We need 300 a year of the plate that closes the top of a six-armed drone's hub and ties the arms together.
- Datum: hub axis. Arms at 30, 90 ... 330 degrees.
- Arm clamps, 41 mm high, lie between this plate and a floor plate. M4 bolts pass down at 92 and 137 mm along each arm, 23 mm to either side. An M3 screw passes at 94 mm on the arm's line.
- Each arm bends the hub with up to 99 N m.
- The circuit board below must lift out past the fitted plate. It is a hexagon, 136 mm across flats, with corners 75.4 mm from the axis.
- Hands must reach a lead clip at 116 mm, 0 degrees, and two grommets at (-122, ±12).
- M3 threads: canopy, radius 162 on each arm; deck, radius 88 at 60, 120, 240 and 300 degrees.
- The surrounding cover leaves 172 mm along the arms and 149 mm between them.

Getting the board out decides the shape. A twelve-sided hatch, 155 mm across flats, clears the board's corners by about 2 mm all round. What remains is a ring, and the ring has to carry the arms.

Each arm pushes with 99 N m / 42.9 mm = 2.3 kN, and six equal pushes put the same 2.3 kN round the ring. Its narrowest section lies between two arms: 69.5 mm, less a 26 mm window and a 4.2 mm hole, times 1.9 mm, or 75 mm2. That is 31 MPa in direct load, low for 6061-T6.

The windows, 26 x 40 mm, open the way to clip and grommets; the pattern repeats between all arms. The plate is laser-cut from 1.9 mm sheet and anodised. Canopy and deck need threads that so thin a sheet can't hold, so self-clinching nuts and standoffs go into holes drilled in a jig.

CAD program (FreeCAD, mm):

```python
"""Upper plate."""

import math
import FreeCAD as App
import Part
from FreeCAD import Vector

ARM_ANGLES = (30, 90, 150, 210, 270, 330)
PLATE = 1.9
CLEAR = {3: 3.4, 4: 4.5, 5: 5.5, 6: 6.6, 8: 8.4}
CLINCH = {3: (4.2, 6.3, 1.5), 4: (5.4, 7.9, 2)}  # self-clinching nuts and standoffs: hole, body, height
CLINCH_D = CLINCH[3][0]
HUB_FACE = 176
HUB_SIDE = 153
LOBE_W = 66
LOBE_FLARE = 12
HUB_CORNER = 7
PLATE_INSET, HATCH_R, WINDOW_R, WINDOW = 6, 77.5, 116, (26, 40, 10)  # the power board lifts out through the hatch
CLAMP_RS = (92, 137)
CLAMP_BOLT_Y = 23
TUBE_LOCK_R = 94
CANOPY_SCREW_R = 162
DECK_POST_R = 88
POST_ANGLES = (60, 120, 240, 300)


def sin(a): return math.sin(math.radians(a))


def cos(a): return math.cos(math.radians(a))


def tan(a): return math.tan(math.radians(a))


def polar(r, a): return Vector(r * cos(a), r * sin(a), 0)


SPOKES = [App.Rotation(Vector(0, 0, 1), a) for a in ARM_ANGLES]
CLAMP_BOLTS = [spoke.multVec(Vector(r, y, 0)) for spoke in SPOKES for r in CLAMP_RS for y in (-CLAMP_BOLT_Y, CLAMP_BOLT_Y)]
TUBE_LOCKS = [polar(TUBE_LOCK_R, a) for a in ARM_ANGLES]
CANOPY_SCREWS = [polar(CANOPY_SCREW_R, a) for a in ARM_ANGLES]
DECK_POSTS = [polar(DECK_POST_R, a) for a in POST_ANGLES]
UPPER_CLINCHES = CANOPY_SCREWS + DECK_POSTS


def outline(points, radius):
    """A polygon as thick as the plate, its corners rounded."""
    solid = Part.Face(Part.makePolygon(points + points[:1])).extrude(Vector(0, 0, PLATE))
    corners = [e for e in solid.Edges if e.BoundBox.ZLength > PLATE / 2]
    return solid.makeFillet(radius, corners)


def six_round(corners, radius):
    """An outline with the given corners on the left of each arm, and their mirror images on its right."""
    lobe = [(x, -y) for x, y in corners[::-1]] + corners
    return outline([spoke.multVec(Vector(x, y, 0)) for spoke in SPOKES for x, y in lobe], radius)


def hub_outline(inset, corner=HUB_CORNER):
    face, half = HUB_FACE - inset, LOBE_W / 2 - inset * tan(45 - LOBE_FLARE / 2)
    flank = (face * cos(30) + half * sin(30) - HUB_SIDE + inset) / cos(30 + LOBE_FLARE)
    return six_round([(face, half), (face - flank * cos(LOBE_FLARE), half + flank * sin(LOBE_FLARE))], corner)


def holes(places, diameter):
    return [Part.makeCylinder(diameter / 2, PLATE + 2, p - Vector(0, 0, 1)) for p in places]


hatch = outline([polar(HATCH_R / cos(15), 15 + 30 * i) for i in range(12)], 10)

length, width, corner = WINDOW
window = outline([Vector(WINDOW_R + x * length / 2, y * width / 2, 0)
                  for x, y in ((-1, -1), (1, -1), (1, 1), (-1, 1))], corner)
windows = [window.rotated(Vector(0, 0, 0), Vector(0, 0, 1), 60 * i) for i in range(6)]

plate = hub_outline(PLATE_INSET)
plate = plate.cut([hatch] + windows)
plate = plate.cut(holes(CLAMP_BOLTS, CLEAR[4]) + holes(TUBE_LOCKS, CLEAR[3]) + holes(UPPER_CLINCHES, CLINCH_D))

result = plate
Part.show(result)
```
